A potted high-voltage module of up to 1 kg needs a base that lets it be screwed into its housing, and taken out, as one unit. With the centre of the housing's seats as datum, there are four M3 threads at 111 x 60 mm; two stacked circuit boards need M3 supports at 84 x 94 mm, 10 mm above the seats, and a plastic cup with a floor of about 99 x 109 mm is bonded on top, with the supports passing through it. The housing is 132 mm wide here, with 57 mm free behind the centre and 60 mm in front. Allow for a 5 g jolt and dry air; the yearly need is 300.

The cup covers the middle and the housing screws must stay outside it. That gives a 98 x 108 mm plate with a 123 x 72 mm cross-piece, whose ends form ears for the screws. It clears the side walls by 4.5 mm and the rear by 3 mm.

I laser cut it from 2 mm 5052-H32. A 5 g jolt on 1 kg is 49 N. Even if all of it acted at the centre, half of it over 55.5 mm gives 1,360 N·mm, and the 108 x 2 mm section (72 mm³) sees 19 MPa.

Four drilled 4.2 mm holes take pressed-in standoffs for the boards. They sit flush underneath, so the plate lies flat on its seats. The ears have 3.4 mm holes for M3, and all corners are rounded to 3 mm.

The part in build123d (millimetres):

```python
"""Carrier. The module's base; its standoffs rise through the cup's floor and carry the boards."""

from build123d import *

M3_CLEAR = 3.4
BOARD_INSET = 5
CLINCH_HOLE = 4.2
CARRIER_W = 98
CARRIER_D = 108
CARRIER_T = 2
CARRIER_R = 3
EAR_X = 111
EAR_Y = 60
EAR_W = 12
HV_W = 94
HV_D = 104


def corners(dx, dy, y=0):
    return [(i * dx / 2, y + j * dy / 2) for i, j in ((-1, -1), (1, -1), (1, 1), (-1, 1))]


HV_HOLES = corners(HV_W - 2 * BOARD_INSET, HV_D - 2 * BOARD_INSET)


def carrier_blank():
    with BuildSketch() as blank:
        Rectangle(CARRIER_W, CARRIER_D)
        Rectangle(EAR_X + EAR_W, EAR_Y + EAR_W)
        fillet(blank.vertices(), CARRIER_R)
        with Locations(corners(EAR_X, EAR_Y)):
            Circle(M3_CLEAR / 2, mode=Mode.SUBTRACT)
    return blank.sketch


with BuildPart() as carrier:
    extrude(carrier_blank(), CARRIER_T)
    with Locations(HV_HOLES):
        Hole(CLINCH_HOLE / 2)

result = carrier.part
```
